Two columns of a car wash gantry stand 2,500 mm apart, and this part ties their heads, keeps them square and carries cables and tubes across. From the middle of the bay and the columns' tops, each column's flat back offers M10 holes at 1,290 and 1,420 mm out, 37 and 127 mm down, and 12 mm pin holes at 1,272 mm out, 67 mm down, and 1,434 mm out, 109 mm down; cable openings begin 173 mm down; a roof needs six M4 threads at 480 mm pitch, 35 mm behind the columns' backs, a lining twelve at 191 mm pitch, 102 mm down, and two M8 cable-tie bolts sit 1,165 mm out, 91 mm down. It bears 60 kg spread along it and 250 N m at each joint, in damp air, and 300 are needed a year.

A channel open to the rear ties the columns and is at the same time a cable duct that can be filled from behind. It is laser cut and folded from 4 mm S235 sheet and galvanised, then drilled and tapped in a jig, as zinc would fill the M4 threads, and painted with the threads plugged.

The web is 160 mm high, which ends above the cable openings 173 mm down. The flanges are 60 mm deep. The section modulus is about 51,000 mm³. The spread load gives 589 × 2,500/8 = 184 N m, so with the joint's 250 N m the stress stays below 9 N/mm². The 4 mm are needed rather for the M4 threads tapped straight into the sheet, which save 18 nuts.

At 2,900 mm long, it overlaps each column by 200 mm. Four bolts clamp each end, and two pins, set diagonally, fix the angle that bolts in clearance holes would leave loose.

The model, in CadQuery:

```python
"""Head beam. A channel, open to the rear, in which cables and hoses cross the bay.

x is measured from the middle of the bay, y toward the rear and z up from the floor: the columns' backs lie at y = 420, and their tops at z = 2957.
"""

import cadquery as cq

COLUMN_BACK = 420
COLUMN_TOP = 2957
SOFFIT_BACK_Z = 2869
SOFFIT_SCREW_PITCH = 191
HEAD_BEAM_X, HEAD_BEAM_LOW, HEAD_BEAM_D, BEAM_T = 1450, 2797, 60, 4
SIDES = {-1: "left", 1: "right"}
CLEARANCE = {8: 9, 10: 11}

PIN_D = 12
BEAM_PINS = ((1272, 2890), (1434, 2848))
HEAD_BEAM_BOLTS = [(x, z) for x in (1290, 1420) for z in (2830, 2920)]
ROOF_SCREWS = [(x, 455) for x in range(-1200, 1201, 480)]
TIE_BOLTS = [(x, 2866) for x in (-1165, 1165)]
SOFFIT_XS = [(k - 5.5) * SOFFIT_SCREW_PITCH for k in range(12)]
SOFFIT_BACK_SCREWS = [(x, SOFFIT_BACK_Z - 14) for x in SOFFIT_XS]
SCREW_D = 4

height = COLUMN_TOP - HEAD_BEAM_LOW
hollow = (
    cq.Workplane("XY", origin=(0, COLUMN_BACK + BEAM_T, HEAD_BEAM_LOW + BEAM_T))
    .box(2 * HEAD_BEAM_X, HEAD_BEAM_D, height - 2 * BEAM_T, centered=(True, False, False))
    .edges("|X and <Y")
    .fillet(BEAM_T)
)
beam = (
    cq.Workplane("XY", origin=(0, COLUMN_BACK, HEAD_BEAM_LOW))
    .box(2 * HEAD_BEAM_X, HEAD_BEAM_D, height, centered=(True, False, False))
    .edges("|X and <Y")
    .fillet(2 * BEAM_T)
    .cut(hollow)
)

# Holes through the web
beam = (
    beam.copyWorkplane(cq.Workplane("XZ", origin=(0, COLUMN_BACK + BEAM_T, 0)))
    .pushPoints([(s * x, z) for s in SIDES for x, z in BEAM_PINS])
    .circle(PIN_D / 2)
    .cutBlind(BEAM_T)
    .pushPoints([(s * x, z) for s in SIDES for x, z in HEAD_BEAM_BOLTS])
    .circle(CLEARANCE[10] / 2)
    .cutBlind(BEAM_T)
    .pushPoints(TIE_BOLTS)
    .circle(CLEARANCE[8] / 2)
    .cutBlind(BEAM_T)
    .pushPoints(SOFFIT_BACK_SCREWS)
    .circle(SCREW_D / 2)
    .cutBlind(BEAM_T)
)

# Holes through the top flange
beam = (
    beam.copyWorkplane(cq.Workplane("XY", origin=(0, 0, COLUMN_TOP)))
    .pushPoints(ROOF_SCREWS)
    .circle(SCREW_D / 2)
    .cutBlind(-BEAM_T)
)

result = beam
```
